In an air gripper, each of two equal jaws carries a finger and is moved 12 mm outward by a rising wedge. Needed: 2,400 a year.

Datum: X from the gripper's centre with jaws closed, Z from the guide's floor, in mm.
- Guide: T-slot 31.47 wide and 14.97 high, neck opening 15.8 with its lower edges chamfered 0.5, ending at X 62.5 in the middle and 61.5 at its flanks; hard-anodised, greased. Play 0.02.
- Wedge: core 14 wide, its top edge at X 7, Z 9.8, its face falling outward at 40° from vertical. On it a T-hook, 12 wide, lies 5.06 to 9.94 out from that face, on a 5.4 web. It rises 14.3 and enters from above at assembly.
- Cover: underside at Z 24.5, out to X 20.
- Fingers: M6 at X 30.5 and 54.5, top face Z 25.5, seats 9 H7 x 2.1; M5 in the end face at Y ±6.5, Z 7.5, seats 7 H7 x 1.6.
- Static load: 3,200 N vertically, 120 N m about X.

The jaw slides and is pulled on the same piece of metal, so it needs a hard skin on a tough core: 16MnCr5, milled soft, case hardened, then ground on the guide faces and sleeve seats.

The foot is 31.45 x 14.95 mm, which gives the 0.02 mm of play. It runs on past the wedge on both sides, so 49 of its 62 mm stay guided when the jaw is out. The neck is 15.5 mm wide and runs clear. At 120 N m its 42 mm of full height carries 120,000 ÷ (42 × 15.5² ÷ 6) = 71 MPa.

A fork 16 mm wide passes the wedge's core. Outward of it and above lies the slanted slot, 5 mm high. No grinding wheel gets in there, so it is milled to size before hardening and leaves the hook 0.12 mm. A 45° funnel at its upper mouth leads the hook in. The inner end is stepped down by 1.3 mm and passes 0.3 mm under the cover.

CAD program (build123d, mm):

```python
"""Jaw."""

from collections import namedtuple
from math import cos, radians, sin, tan
from build123d import *

Thread = namedtuple("Thread", "d pitch length drilled")  # length and drilled depth count from the face
Seat = namedtuple("Seat", "d depth")
ON_BASE = (Align.CENTER, Align.CENTER, Align.MIN)
DRILL_POINT = 140
LEAD = 0.3  # lead-in of seats and spigots
HARD_COAT = 0.03  # the housing's anodic coat; half of it grows outward, so a bore or slot closes by this much
LENGTH = 125
SLOT_Z = 37.5
SLOT_WIDTH = 31.5
SLOT_HEIGHT = 15
GUIDE_PLAY = 0.02 + HARD_COAT  # the coated slot is lapped straight and gauged; jaws are ground in classes 0.01 apart and paired with it to 0.02
JAW_TOP = 63
JAW_Z = SLOT_Z + GUIDE_PLAY / 2
JAW_HEIGHT = JAW_TOP - JAW_Z
JAW_IN, JAW_OUT = 0.5, LENGTH / 2  # inner end
FOOT_WIDTH, FOOT_HEIGHT, FOOT_EDGE = SLOT_WIDTH - GUIDE_PLAY, SLOT_HEIGHT - GUIDE_PLAY, 0.6
NECK_WIDTH, NECK_EDGE, ROOT_R = 15.5, 0.2, 0.5
JAW_STEP_X, JAW_STEP = 20.5, 1.3  # the inner end passes under the top cover
FINGER_XS, FINGER_SEAT, FINGER_THREAD = (30.5, 54.5), Seat(9, 2.1), Thread(6, 1, 11, 13.5)  # seats 9 H7 for sleeves ZBH-9
END_Y, END_SEAT, END_THREAD = 6.5, Seat(7, 1.6), Thread(5, 0.8, 10, 12.5)  # seats 7 H7 for sleeves ZBH-7
RAMP_ANGLE = 40  # from the piston's axis; at friction 0.1 each jaw gives about 580 N opening and 560 N closing, 50 mm above its top
RATIO = tan(radians(RAMP_ANGLE))
END_GAP = 0.3
WEDGE_Z = SLOT_Z + END_GAP
WEDGE_HEIGHT = 9.5
CORE_TOP = 14
WEB_WIDTH, WEB_GAP, WEB_HEIGHT, HOOK_WIDTH, HOOK_THICKNESS = 5.4, 0.5, 5, 12, 5
HOOK_SIDE_GAP = 0.2
CORE_GAP = 0.6
FORK_WIDTH = 16
WEB_SLOT, HOOK_SLOT = WEB_WIDTH + 2 * WEB_GAP, HOOK_WIDTH + 2 * HOOK_SIDE_GAP  # the slot's roots are sharp, as the T-slot cutter leaves them
FUNNEL_SIDE, FUNNEL_END, FUNNEL_DEPTH, FUNNEL_R = 0.5, 1, 0.8, 1  # lead-in round the upper mouth of the jaw's slot
JAW_RAMP_Z = WEDGE_Z + WEDGE_HEIGHT - JAW_Z


def facing(point, normal):
    """A place on a face, with z pointing out of the metal."""
    return Plane(point, z_dir=normal).location


BACK = (0, 1, 0)
RIGHT = (1, 0, 0)


def tapped(thread):
    """The steps of a tapped hole: the thread, then its core hole."""
    return Seat(thread.d, thread.length), Seat(round(thread.d - thread.pitch, 1), thread.drilled)


def stepped_hole(*steps, lead=0.0, flat=0):
    """A hole down from z = 0, widest step first. The first `flat` steps have flat floors, the others end in the drill's point."""
    slope = tan(radians(90 - DRILL_POINT / 2))
    radii = [step.d / 2 for step in steps] + [0]
    points = [(0, 0), (radii[0] + lead, 0)] + ([(radii[0], -lead)] if lead else [])
    for k, step in enumerate(steps):
        cone = 0 if k < flat else (radii[k] - radii[k + 1]) * slope
        points += [(radii[k], -step.depth), (radii[k + 1], -step.depth - cone)]
    with BuildPart(mode=Mode.PRIVATE) as hole:
        with BuildSketch(Plane.XZ):
            Polygon(*points, align=None)
        revolve(axis=Axis.Z)
    return hole.part


def cut_holes(places, *steps, **form):
    """Cuts a stepped hole at each place of the part being built."""
    hole = stepped_hole(*steps, **form)
    with Locations(*places):
        add(hole, mode=Mode.SUBTRACT)


RAMP_WAY = Vector(sin(radians(RAMP_ANGLE)), 0, -cos(radians(RAMP_ANGLE)))


def ramp_section(z):
    """The plane across the right hook, through the top edge of the wedge's core at height z; its y points out of the ramp."""
    return Plane((CORE_TOP / 2, 0, z), x_dir=BACK, z_dir=RAMP_WAY)


def ramp_x(out, down):
    """The x of a slanted face that lies `out` from the core's, at `down` under the top of the wedge."""
    return CORE_TOP / 2 + out / cos(radians(RAMP_ANGLE)) + down * RATIO


def funnel_plan(grow=0.0):
    """The rim of the lead-in on the jaw's step; it is open toward the inner end."""
    end = ramp_x(WEB_HEIGHT + HOOK_THICKNESS, JAW_RAMP_Z - JAW_HEIGHT + JAW_STEP) + FUNNEL_END
    with BuildSketch(mode=Mode.PRIVATE) as plan:
        RectangleRounded(2 * (end + grow), HOOK_SLOT + 2 * (FUNNEL_SIDE + grow), FUNNEL_R + grow)
    return plan.sketch


def band(width, low, high):
    """A rectangle about the y axis of the sketch being built."""
    with Locations((0, (low + high) / 2)):
        Rectangle(width, high - low)


def jaw_section():
    with BuildSketch(mode=Mode.PRIVATE) as section:
        band(FOOT_WIDTH, 0, FOOT_HEIGHT)
        chamfer(section.vertices(), FOOT_EDGE)
        band(NECK_WIDTH, FOOT_HEIGHT, JAW_HEIGHT)
        fillet(section.vertices().group_by(Axis.Y)[-2].sort_by(Axis.X)[1:3], ROOT_R)
    return section.sketch


section, funnel = jaw_section(), funnel_plan()
with BuildPart() as jaw:
    # Inverted T with a lead-in at the inner end, stepped down under the top cover
    extrude(Plane.YZ.offset(JAW_IN) * section, JAW_OUT - JAW_IN)
    chamfer(jaw.faces().sort_by(Axis.X)[0].edges(), LEAD)
    with Locations((0, 0, JAW_HEIGHT - JAW_STEP)):
        Box(2 * JAW_STEP_X, FOOT_WIDTH, JAW_STEP, align=ON_BASE, mode=Mode.SUBTRACT)
    chamfer(jaw.faces().sort_by(Axis.Z)[-1].edges(), NECK_EDGE)

    # Slanted T-slot for the hook, at the bottom of a fork that passes the wedge's core
    with BuildSketch(ramp_section(JAW_RAMP_Z)):
        band(FORK_WIDTH, -JAW_HEIGHT, CORE_GAP)
        band(WEB_SLOT, 0, WEB_HEIGHT)
        band(HOOK_SLOT, WEB_HEIGHT, WEB_HEIGHT + HOOK_THICKNESS)
    extrude(amount=2 * JAW_HEIGHT, both=True, mode=Mode.SUBTRACT)
    extrude(Pos(Z=JAW_HEIGHT - JAW_STEP) * funnel, -FUNNEL_DEPTH, taper=45, mode=Mode.SUBTRACT)

    # Finger fixings
    cut_holes([(x, 0, JAW_HEIGHT) for x in FINGER_XS], FINGER_SEAT, *tapped(FINGER_THREAD), lead=NECK_EDGE, flat=1)
    cut_holes([facing((JAW_OUT, y, FOOT_HEIGHT / 2), RIGHT) for y in (-END_Y, END_Y)], END_SEAT, *tapped(END_THREAD), lead=NECK_EDGE, flat=1)

result = jaw.part
```
